- Closes the motor end of a joint on an outdoor climbing robot; it comes off for every service of the electronics.
- Datum: the housing's rim face, z outward.
- Housing: 130 outside, bore 110 with a 30° lead-in 2 mm long, twelve M4 threads on a 118 circle, 10.5 deep.
- Inside: plugs on the circuit board reach z = -6.8, and their wires need 11 mm above that.
- Outside: on the feet, the glass comes as near as z = 20. At least 10 mm must stay free.
- Rain and wash spray must stay out.
- It must come off with the same key as its screws, without prying.
- Five per robot, 100 a year. It is the most visible part, so looks count.

Height decides this part. The wires need room up to z = 4.2 and the glass allows z = 10. The cover is 7 thick at the rim and hollowed to a 2 mm skin, so its inner face is at z = 5 and 13 mm stays free to the glass.

The seal is radial and does not depend on how tight the screws are. A 6 mm plug, 109.8 across, carries a 2 mm O-ring in a groove with a 107 floor, which squeezes the cord by a quarter in the 110 bore.

That grip makes the cover hard to pull, so two M4 threads go through the rim among the twelve screw holes. Two of the cover's own screws, turned into them, push it off. In service those two threads stay empty, and all twelve heads sit in counterbores 4.4 mm deep, which keeps the face flat.

Turned from 6061-T6, it polishes well and is then clear anodised.

The part in CadQuery (millimetres):

```python
"""End cover. z points outward; the housing's rim face, the brief's datum, is at z = MOTOR_END = 112 here."""

import cadquery as cq

EDGE = 0.5  # lead-in on bores and spigots
PLAY = 0.09  # of a turned pilot in its bore
DRUM = 130
HALF = 119
DRUM_MOUTH = 110
MOTOR_END = 112
COVER_PCD, COVER_SCREWS, COVER_PLUG, COVER_SKIN, COVER_RECESS = 118, 12, 6, 2, 103
O_RING = 107
O_GROOVE = (107.2, 109.85)

END_COVER = [
    (0, HALF),
    (DRUM / 2, HALF),
    (DRUM / 2, MOTOR_END),
    (DRUM_MOUTH / 2 - PLAY, MOTOR_END),
    (DRUM_MOUTH / 2 - PLAY, MOTOR_END - COVER_PLUG),
    (COVER_RECESS / 2, MOTOR_END - COVER_PLUG),
    (COVER_RECESS / 2, HALF - COVER_SKIN),
    (0, HALF - COVER_SKIN),
]

piece = (
    cq.Workplane("XZ")
    .polyline(END_COVER)
    .close()
    .revolve(360, (0, 0, 0), (0, 1, 0))
    .edges("%CIRCLE")
    .edges(cq.selectors.RadiusNthSelector(-1))
    .chamfer(EDGE)
    .faces("<Z")
    .edges()
    .chamfer(EDGE)
)

groove = (
    cq.Workplane("XY", origin=(0, 0, O_GROOVE[0]))
    .circle(DRUM / 2)
    .circle(O_RING / 2)
    .extrude(O_GROOVE[1] - O_GROOVE[0])
)
piece = piece.cut(groove)

result = (
    piece.faces(">Z")
    .workplane(origin=(0, 0, HALF))
    .polarArray(COVER_PCD / 2, 15, 360, COVER_SCREWS)
    .cboreHole(4.5, 7.5, 4.4)
    .faces(">Z")
    .workplane(origin=(0, 0, HALF))
    .rarray(COVER_PCD, 1, 2, 1)
    .hole(4)
)
```
